A tall basin mixer is clamped through a 22 mm countertop, and the cabinet needs a cross member at that place, along the wall. Sizes run sideways from the cabinet's middle, forward from the wall and up from this member's underside.

- It joins two cabinet sides that are 768 mm apart. Each has a cam pin at 44 forward and an 8 × 35 dowel at 76 forward, both 8 up. The pin's head is caught by a 15 mm cam, 34 mm from the side; the dowel goes 24 mm in.
- The countertop lies on top, at 16 up, can be drilled to suit, and must be held down here.
- The mixer's axis is on the middle, 36 forward. Studs and hoses pass through a 35 mm hole in the countertop; a 54 mm washer clamps from below.
- Leaning on the spout puts 350 N on one stud.
- Free depth is 200 mm, up to the basin's waste.
- Damp air. Yearly need: 3,000.

The member ties the sides together, holds the countertop and gives the mixer's washer something to bear on. A strip of 16 mm melamine-faced MDF does all three, cut and drilled on the CNC router, with its ends bored in a jig.

It is 96 mm deep. The washer covers 9 to 63 mm from the wall and the dowel lies at 76 mm, so both sit well inside it. The 35 mm hole continues the countertop's, and 18.5 mm of board remains behind it.

Each end has an 8 mm bore, 34 mm deep, for the pin and another, 25 mm deep, for the dowel. The cam pockets are 12.5 mm deep and open downward, where the fitter can turn them and nobody sees them.

Four countersunk holes, 100 and 300 mm either side of the middle, take 4 × 30 mm screws. These reach 14 mm into the 22 mm countertop and cannot break through. The hole's raw edge is sealed.

CAD program (OpenSCAD, mm):

```openscad
// Tap rail.

$fn = 96;

board = 16;
cabinet_w = 800;
cabinet_half = cabinet_w / 2 - board;
carcass_screw = [4, 30];
rail_w = 96;
dowel_d = 8;
dowel_in_edge = 24;
cam_d = 15;
cam_depth = 12.5;
cam_reach = 34;
pin_bore = 8;
cam_y = -44;
dowel_y = -76;
rail_screws = [for (x = [-300, -100, 100, 300]) [x, -rail_w / 2]];
tap_y = -36;
tap_hole = 35;
SIDES = [-1, 1];  // left, right
screw_d = carcass_screw[0];
eps = 0.01;

// A bore into the end of the rail on side s.
module end_bore(s, y, d, depth) {
    translate([s * cabinet_half, y, board / 2])
        rotate([0, -s * 90, 0])
            translate([0, 0, -eps])
                cylinder(h = depth + eps, d = d);
}

// A through hole, countersunk at 90 degrees from the underside.
module csk_hole(d, csk_d) {
    translate([0, 0, -eps]) {
        cylinder(h = board + 2 * eps, d = d);
        cylinder(h = csk_d / 2 + eps, r1 = csk_d / 2 + eps, r2 = 0);
    }
}

// A board between the cabinet's sides, with a cam and a dowel at each end.
difference() {
    translate([-cabinet_half, -rail_w, 0])
        cube([2 * cabinet_half, rail_w, board]);

    for (s = SIDES) {
        end_bore(s, cam_y, pin_bore, cam_reach);
        end_bore(s, dowel_y, dowel_d, dowel_in_edge + 1);

        translate([s * (cabinet_half - cam_reach), cam_y, -eps])
            cylinder(h = cam_depth + eps, d = cam_d);
    }

    for (p = rail_screws)
        translate(p)
            csk_hole(screw_d + 0.5, 2 * screw_d);

    translate([0, tap_y, -eps])
        cylinder(h = board + 2 * eps, d = tap_hole);
}
```
